Each front wheel of our cart steers on a vertical barrel held between two lugs on the outside of the tub's side wall. Design one lug that serves above and below, left and right: 48 a year.

From the kingpin axis:
- The wall's outer face is 19 mm inboard. It has two M5 nuts, 12 mm fore and aft of the axis, at the lug's mid-height. For upper lugs only there is also a 4 mm dowel hole between them.
- A flanged plain bush, 12 mm outside, reaches 9 mm into the lug; its 18 mm flange lies on the face toward the barrel.
- The tyre's flank passes 25 mm outboard.

The lugs' middles are 74.5 mm apart. A bump puts 500 N upward on the tyre, 58 mm outboard of the axis. That is 390 N in or out at each lug, and one lug may take all 500 N vertically. Screws must go in from outside. Rain and road dirt.

500 N at 19 mm from the wall is 9.5 N m. The lug pries about its edge, 6 mm from the screw line, so the two M5 screws share 1.6 kN, or 2.0 kN with the 390 N of outward pull. They manage that easily.

I mill it from 6061-T6, 12 mm thick and 36 mm wide, with a round nose of 18 mm radius that stays 7 mm clear of the tyre. The bush gets a reamed 12 mm bore.

The screws run past the bore, 12 mm to each side, with 3.3 mm of metal between. Their heads sit in 9.2 mm pockets, open to the side and 1.7 mm from the bore, with seats 2 mm outboard of the axis. The 12 mm thickness leaves 1.4 mm above and below each pocket.

A 4 mm dowel hole in the back fixes an upper lug. A lower one leaves it empty and uses the play of the 5.3 mm screw holes to line up with the barrel before it is tightened. So one symmetrical shape serves all four places. It is powder-coated, with the bore, the dowel hole and the screw holes masked: a coat of 0.06 to 0.1 mm on each wall would spoil both fits and use up much of the screws' play.

The part in build123d (millimetres):

```python
"""Kingpin lug. Screwed on from outside. A dowel locates the upper lug; the lower one takes its line from the barrel before it is tightened.

The origin lies on the kingpin axis, and x points outboard. The barrel's side is up, as in a lower lug; an upper lug is turned over.
"""

from build123d import *

LEAD_IN, DOWEL_PRESS = 0.5, 0.02  # m6 dowels go into holes that are reamed so much under size
SIDES = (1, -1)  # the two sides of the kingpin axis, fore and aft
UP = (0, 0, 1)
RIGHT = (1, 0, 0)
LEFT = (-1, 0, 0)
UNDER = (Align.CENTER, Align.CENTER, Align.MAX)
TUB_W = 414
WALL_X = TUB_W / 2
KINGPIN_X = 226
BUSH_D = 12
LUG_W = 36
LUG_T = 12
LUG_SCREW = 12
LUG_HOLE, LUG_POCKET, LUG_SEAT, LUG_DOWEL, LUG_DOWEL_L = 5.3, 9.2, 2, 4, 10  # ISO 273 fine; the heads seat so far outside the kingpin


def at(point, way=UP, x=None):
    """A place whose z axis points along way."""
    return Location(Plane(origin=point, x_dir=x, z_dir=way))


def block(x, y, z, mode=Mode.ADD):
    """A box between two values on each axis."""
    with Locations((sum(x) / 2, sum(y) / 2, sum(z) / 2)):
        Box(abs(x[1] - x[0]), abs(y[1] - y[0]), abs(z[1] - z[0]), mode=mode)


def boss(d, z0, z1, place=Location(), mode=Mode.ADD):
    with Locations(place * Pos(0, 0, (z0 + z1) / 2)):
        Cylinder(d / 2, abs(z1 - z0), mode=mode)


def holes(places, d, deep):
    """Holes that go in against the z axis of each place."""
    with Locations(*places):
        Cylinder(d / 2, deep, align=UNDER, mode=Mode.SUBTRACT)


def countersinks(places, d):
    with Locations(*places):
        Cone(0, d / 2, d / 2, align=UNDER, mode=Mode.SUBTRACT)


def along_x(section, x0, x1, mode=Mode.ADD):
    """Extrudes a section drawn in (y, z)."""
    extrude(Plane.YZ.offset(x0) * section, x1 - x0, dir=RIGHT, mode=mode)


def slot(length, width, middle=(0, 0), turn=0):
    with BuildSketch() as sketch:
        with Locations(middle):
            SlotOverall(length, width, rotation=turn)
    return sketch.sketch


def lug_pocket(s):
    """For a screw's head, and open to the side."""
    return slot(LUG_POCKET + LUG_W / 2 - LUG_SCREW, LUG_POCKET, (s * (LUG_SCREW + LUG_W / 2) / 2, LUG_T / 2))


reach = KINGPIN_X - WALL_X
with BuildPart() as lug:
    block((-reach, 0), (-LUG_W / 2, LUG_W / 2), (0, LUG_T))
    boss(LUG_W, 0, LUG_T)
    holes([(0, 0, LUG_T)], BUSH_D, LUG_T)
    countersinks([(0, 0, LUG_T)], BUSH_D + 2 * LEAD_IN)
    holes([at((LUG_W / 2, s * LUG_SCREW, LUG_T / 2), RIGHT) for s in SIDES], LUG_HOLE, LUG_W / 2 + reach)
    for s in SIDES:
        along_x(lug_pocket(s), LUG_SEAT, LUG_W / 2, Mode.SUBTRACT)
    holes([at((-reach, 0, LUG_T / 2), LEFT)], LUG_DOWEL - DOWEL_PRESS, LUG_DOWEL_L - 2)

result = lug.part
```
